A toothed pulley on an upright axis needs a rim under its belt, so that the belt can't walk off downward. The pulley is 62.3 mm across its teeth; on its flat underside a lip, 43.8 mm in outside diameter, 0.9 mm thick and 1.6 mm high, centres the rim and is then rolled over it. The belt's back stands 1.3 mm outside the teeth, and during assembly the rim has to pass down through the slack belt, 2.4 mm thick, between posts on a 73 mm circle. Another pulley turns 1.7 mm below the underside, the belt's edge only brushes the rim, and 1,000 a year are called for.

Little force acts on this ring, so its thickness follows from the lip and the room below. At 0.8 mm it leaves half the lip's height to be rolled over, and 0.9 mm to the pulley underneath. A flat ring of 5052-H32 is laser cut to its final shape.

The outside diameter lies between two limits. It must cover the belt, whose back is 1.3 mm outside the teeth, and still let the slack belt past. At 65.2 mm it stands 1.5 mm beyond the teeth and leaves 3.9 mm to the posts, where the belt needs 2.4 mm.

The 44 mm bore slips over the lip with 0.1 mm all round. That centres the ring well enough, because only its flat face guides the belt.

CAD program (build123d, mm):

```python
"""Screw pulley flange."""

import math
from build123d import *

PITCH = {3: 0.5, 4: 0.7, 5: 0.8, 6: 1, 8: 1.25, 10: 1.5, 12: 1.75, 16: 2, 32: 1.5}
POINT = math.tan(math.radians(20))  # of a 140 degree drill, for each mm of radius
CUT = Mode.SUBTRACT


def drilled_depth(holes):
    """How deep the full diameter of a blind hole is drilled, its thread or reamed length included."""
    return holes.depth + {"tap": 3 * PITCH.get(holes.d, 0), "ream": 1, "drill": 0}[holes.kind]


def drill_size(holes):
    return {"tap": round(holes.d - PITCH.get(holes.d, 0), 2), "ream": holes.d - 0.2, "drill": holes.d}[holes.kind]


BELT_PITCH = 3
CORD_DEPTH = 0.38
SCREW_TEETH = 66
BELT_FLANGE_T = 0.8
LIP_T = 0.9


def pitch_radius(teeth):
    return teeth * BELT_PITCH / math.tau


def tip_radius(teeth):
    return round(pitch_radius(teeth) - CORD_DEPTH, 2)


SCREW_PULLEY_WELL = 42


def broken(points):
    """A profile of (r, z) corners; a third number breaks that corner with a chamfer."""
    out = []
    for before, corner, after in zip([points[-1], *points], points, [*points[1:], points[0]]):
        if len(corner) == 2:
            out.append(corner)
            continue
        for other in (before, after):
            share = corner[2] / math.dist(corner[:2], other[:2])
            out.append(tuple(a + (b - a) * share for a, b in zip(corner[:2], other[:2])))
    return out


def spun(points):
    return Solid.revolve(Face(Wire.make_polygon([(r, 0, z) for r, z in broken(points)])), 360, Axis.Z)


def prism(sketch, z0, z1, taper=0, mode=Mode.ADD):
    """Extrudes a sketch from z0 to z1; with taper it narrows on the way."""
    faces = [Pos(0, 0, z0) * (face if face.normal_at().Z * (z1 - z0) > 0 else -face) for face in sketch.faces()]
    extrude(Sketch(faces), abs(z1 - z0), taper=taper, mode=mode)


def cut_holes(*patterns):
    for holes in patterns:
        r, depth = holes.d / 2, holes.depth
        mouth = [(r, 0)]
        if holes.sink:
            wide, deep = holes.sink
            mouth = [(wide / 2, 0), (wide / 2, deep), (r, deep)] if deep else [(wide / 2, 0), (r, wide / 2 - r)]
        floor = [(0, depth)]
        if not holes.through:
            core, bottom = drill_size(holes) / 2, drilled_depth(holes)
            floor = [(core, depth), (core, bottom)] * (holes.kind != "drill") + [(0, bottom + core * POINT)]
        with Locations(*(Plane(spot, z_dir=holes.way).location for spot in holes.spots)):
            add(spun([(0, 0), *mouth, (r, depth), *floor]), mode=CUT)


def discs(d, spots=((0, 0),)):
    with BuildSketch() as sketch:
        with Locations(*spots):
            Circle(d / 2)
    return sketch.sketch


def rim_radius(teeth):
    return round(tip_radius(teeth) + 1.5, 1)


def plate(sketch, thickness, *holes):
    with BuildPart() as sheet:
        prism(sketch, 0, thickness)
        cut_holes(*holes)
    return sheet.part


def belt_flange_flat(teeth, bore):
    return discs(2 * rim_radius(teeth)) - discs(bore + 2 * LIP_T + 0.2)


result = plate(belt_flange_flat(SCREW_TEETH, SCREW_PULLEY_WELL), BELT_FLANGE_T)
```
